Please design the catch that a side door's cam lock closes behind. There are two doors on each machine, so 24 a year.

Measure from the front outer corner of a 30 mm square steel post: x astern, y outward, heights from the lock's axis.

- Lock axis at x 48. The shut cam is 18 mm wide, points forward to x 13, and has its outer face at y 70.2.
- The door's inner skin is at y 83.3. A bought foam pad, 20 mm across and 13 mm thick, sits between catch and door and should be squeezed by about 3 mm.
- A door switch, 30 × 14 × 6 mm with two M3 screws 18 mm apart, must end within 20 mm of a magnet on the door. The magnet's face is at y 78.3, x −9.

Someone may pull on the locked door with 200 N at the cam.

One bent strip can serve cam, pad and switch. It is laser-cut from 3 mm S235, 36 mm wide, and bent once to an L. The long leg lies on the post's front face, overlaps it by 23 mm and is welded there. The short leg turns astern in front of the cam.

Its inner face stands at y 70.3, so the cam slides behind it with 0.1 mm to spare and overlaps it by 18 mm. Its outer face, at 73.3, leaves 10 mm for the 13 mm pad. The pad's push then holds the cam against the catch and stops rattle.

A 200 N pull acts up to 32.5 mm from the long leg's middle. Across the tapped holes the section modulus is 49.5 mm³, so the stress is about 133 MPa with the direct pull, a little over half of yield. Two M3 threads in the long leg carry the switch, whose end comes about 12 mm from the magnet.

CAD program (OpenSCAD, mm):

```openscad
/*
Lock keeper.

x and y count from the machine's own datum: the post's front outer corner lies at x 505, y 235. z = 0 is the lock's axis.
*/

$fn = 96;

HALF_WIDTH = 322;
TIP_PILLAR = [520, 994];
POST = 30;
RAIL_Y = 220;
REED_Y = 286;
REED_SCREWS = 18;
SIDES = [-1, 1];

CAM_Z = -16.8;
KEEPER_T = 3;
KEEPER_Y = HALF_WIDTH + CAM_Z + 0.1;
KEEPER_X = TIP_PILLAR[0] - POST / 2;
KEEPER_WIDTH = 36;
KEEPER_START = RAIL_Y - 8;
BEND_R = 3;  // inner radius
LIP = 28;    // straight length after the bend
REED_X = KEEPER_X - KEEPER_T;

eps = 0.01;

function arc(centre, r, from, to, steps = $fn / 4) =
    [for (i = [0:steps])
        let (a = from + (to - from) * i / steps)
        centre + r * [cos(a), sin(a)]];

module bent_strip() {
    centre = [KEEPER_X + BEND_R, KEEPER_Y - BEND_R];
    tip_x = centre[0] + LIP;

    linear_extrude(KEEPER_WIDTH, center = true)
        polygon(concat(
            [[REED_X, KEEPER_START]],
            arc(centre, BEND_R + KEEPER_T, 180, 90),
            [[tip_x, KEEPER_Y + KEEPER_T], [tip_x, KEEPER_Y]],
            arc(centre, BEND_R, 90, 180),
            [[KEEPER_X, KEEPER_START]]
        ));
}

difference() {
    bent_strip();
    for (s = SIDES)
        translate([REED_X - eps, REED_Y + s * REED_SCREWS / 2, 0])
            rotate([0, 90, 0])
                cylinder(d = 3, h = KEEPER_T + 2 * eps);
}
```
